- Closes the underside of a robot vacuum's floating front bumper and keeps the bumper on the body. 100,000 a year.
- Datum: floor under the robot's centre; angles from straight ahead.
- Bumper above: lower edge at z 21.7, outer radius 159. Six bosses with 1.75 mm holes at radius 155.3, at ±19.5, ±52.5 and ±85 degrees. Its ends lie at y -0.5 on the rim and slant 30 degrees forward going inward.
- Body: a flange from z 22 to 25 reaches out to radius 150 and starts at a step of radius 144, which is flat at x ±141.6 beside the wheels. The part must stop on this step after 3 mm of travel to the rear or to either side.
- Two vees in the flange each centre a 3.6 mm round at x ±146.7, y 12.
- Three sensor blocks, 25 x 11, at radius 143.6 and 0 and ±59 degrees, reach down through this level.
- Two screw heads, 4.2 mm across, hang 1.8 mm below the flange at x ±137.8, y 41.
- Knocks of 0.1 J; indoor floors.

The part has to keep the bumper from lifting off the body, let it float, and take the knock at the end.

It is a flat ABS moulding, 3 mm thick, with its top at z 21.7. That leaves 0.3 mm under the flange. The inner edge runs at radius 147.1 and turns flat at x ±144.7, so the step lies about 3 mm away in each direction.

At the sensors the strip is cut back to y 154 in front and to radius 152.9 at the sides. The front block ends at 149.1, so 4.9 mm remain there, more than the travel. This leaves 4 to 5 mm of width in front.

The side cuts run on to the rear for the two screw heads, to 73 degrees at their outer corners. When the bumper moves to the side, the vees also push it back. With cuts 1 degree shorter, the rear edge of a cut would hit a screw head after about 2.4 mm, before the strip meets the step. At 73 degrees the edge is still about 1.4 mm clear of the head after 3 mm to the side, so the strip stops on the step.

Six 2.5 mm holes take tapping screws, with recesses 1.5 mm deep that leave 1.5 mm under the heads. Two 3.6 mm pegs stand 3.3 mm up into the vees. The lower outer edge is bevelled, and the underside has four shallow steps.

The model, in CadQuery:

```python
"""Bumper strip."""

import math
import cadquery as cq

SIDES = (1, -1)  # right, left
PAN = 3
DEEP_DRAFT = 0.6
PLAY = 0.3  # between mouldings that slide or drop into each other
SMALL_CLEAR = 2.5
SMALL_RECESS = 4.7
BODY_R = 159
STEP_R, STEP_X, FLANGE_Z = 144, 141.6, 22  # in front it steps up to a flange over the bumper's strip; the step is flat beside the wheels
SPLIT_Y, SPLIT_ANGLE, BUMPER_GAP = -10, 30, 9.5  # where the rear shell ends at the rim, and the slanted gap to the bumper
BUMPER_TRAVEL = 3
BUMPER_Z = FLANGE_Z - PLAY
STRIP_R, STRIP_END_X, STRIP_NOTCH_R, STRIP_T = STEP_R + BUMPER_TRAVEL + 0.1, STEP_X + BUMPER_TRAVEL + 0.1, 154, 3
STRIP_SCREW_R = 155.3
STRIP_SCREW_ANGLES = (19.5, 52.5, 85)
STRIP_DENTS = [(10.6, 11), (79.5, 19)]  # bearing and width of the shallow steps in its underside
STRIP_GUIDE = (146.7, 12)
GUIDE_D = 3.6
CLIFF_ANGLES = (0, 59, -59)
CLIFF_BLOCK = (25, 11)


def tan(angle):
    return math.tan(math.radians(angle))


def bearing(r, angle):
    """The point at r from the robot's centre, angle degrees to the right of straight ahead."""
    return r * math.sin(math.radians(angle)), r * math.cos(math.radians(angle))


def both(*points):
    """Points of the right half with their twins of the left."""
    return [(side * x, y) for side in SIDES for x, y in points]


FLANGE_TOP = FLANGE_Z + PAN


def block(x0, x1, y0, y1, start, end):
    return cq.Workplane("XY").box(x1 - x0, y1 - y0, end - start, centered=False).translate((x0, y0, start))


def bores(points, d, start, end):
    return cq.Workplane("XY", origin=(0, 0, start)).pushPoints(points).circle(d / 2).extrude(end - start)


def turned(*profile, arc=360):
    """A profile of (r, z) points revolved about z; an arc is centred on +y."""
    solid = cq.Workplane("XZ").polyline(profile).close().revolve(arc, (0, 0, 0), (0, 1, 0))
    return solid.rotate((0, 0, 0), (0, 0, 1), 90 - arc / 2)


def rear_sector(inset=0):
    """The plan of the body behind the slanted gaps."""
    y = lambda x: SPLIT_Y + (BODY_R - x) * tan(SPLIT_ANGLE) - inset / math.cos(math.radians(SPLIT_ANGLE))
    return [(0, y(0)), (220, y(220)), (220, -220), (-220, -220), (-220, y(220))]


def bumper_ends():
    """All that lies behind the bumper's slanted ends."""
    return (
        cq.Workplane("XY", origin=(0, BUMPER_GAP, BUMPER_Z + 1))
        .polyline(rear_sector(-tan(DEEP_DRAFT)))  # true to size at BUMPER_Z
        .close()
        .extrude(-(STRIP_T + 2), taper=DEEP_DRAFT)
    )


STRIP_SCREWS = both(*[bearing(STRIP_SCREW_R, angle) for angle in STRIP_SCREW_ANGLES])

low, inner = BUMPER_Z - STRIP_T, STEP_R - 1

strip = turned((inner, BUMPER_Z), (inner, low), (BODY_R - 0.8, low), (BODY_R, low + 1), (BODY_R, BUMPER_Z), arc=190)
strip = strip.cut(
    turned((0, low - 1), (STRIP_R + 1.6, low - 1), (STRIP_R, low + 1), (STRIP_R, BUMPER_Z + 1), (0, BUMPER_Z + 1))
    .intersect(block(-STRIP_END_X, STRIP_END_X, -BODY_R, BODY_R, low - 2, BUMPER_Z + 2))
)
strip = strip.cut(bumper_ends())

# clear of the cliff sensors
strip = strip.cut(
    block(-CLIFF_BLOCK[0] / 2 - 4, CLIFF_BLOCK[0] / 2 + 4, 100, STRIP_NOTCH_R, low - 1, BUMPER_Z + 1)
    .edges("|Z")
    .fillet(1.5)
)

# and of the screw heads behind them, in side travel too
a0, a1, flare = CLIFF_ANGLES[1] - 5.5, CLIFF_ANGLES[1] + 14, 4
notch = (
    cq.Workplane("XY", origin=(0, 0, low - 1))
    .polyline([
        bearing(inner, a0 - flare),
        *[bearing(STRIP_NOTCH_R - 1.1, a0 + (a1 - a0) * k / 3) for k in range(4)],
        bearing(inner, a1 + flare),
    ])
    .close()
    .extrude(STRIP_T + 2)
)
strip = strip.cut(notch).cut(notch.mirror("YZ"))

for angle, wide in STRIP_DENTS:
    dent = block(-wide / 2, wide / 2, inner, BODY_R + 1, low - 1, low + 0.5)
    for side in SIDES:
        strip = strip.cut(dent.rotate((0, 0, 0), (0, 0, 1), -side * angle))

strip = strip.cut(bores(STRIP_SCREWS, SMALL_CLEAR, low, BUMPER_Z))
strip = strip.cut(bores(STRIP_SCREWS, SMALL_RECESS, low, low + 1.5))
strip = strip.union(bores(both(STRIP_GUIDE), GUIDE_D, BUMPER_Z - 1, FLANGE_TOP))

result = strip
```
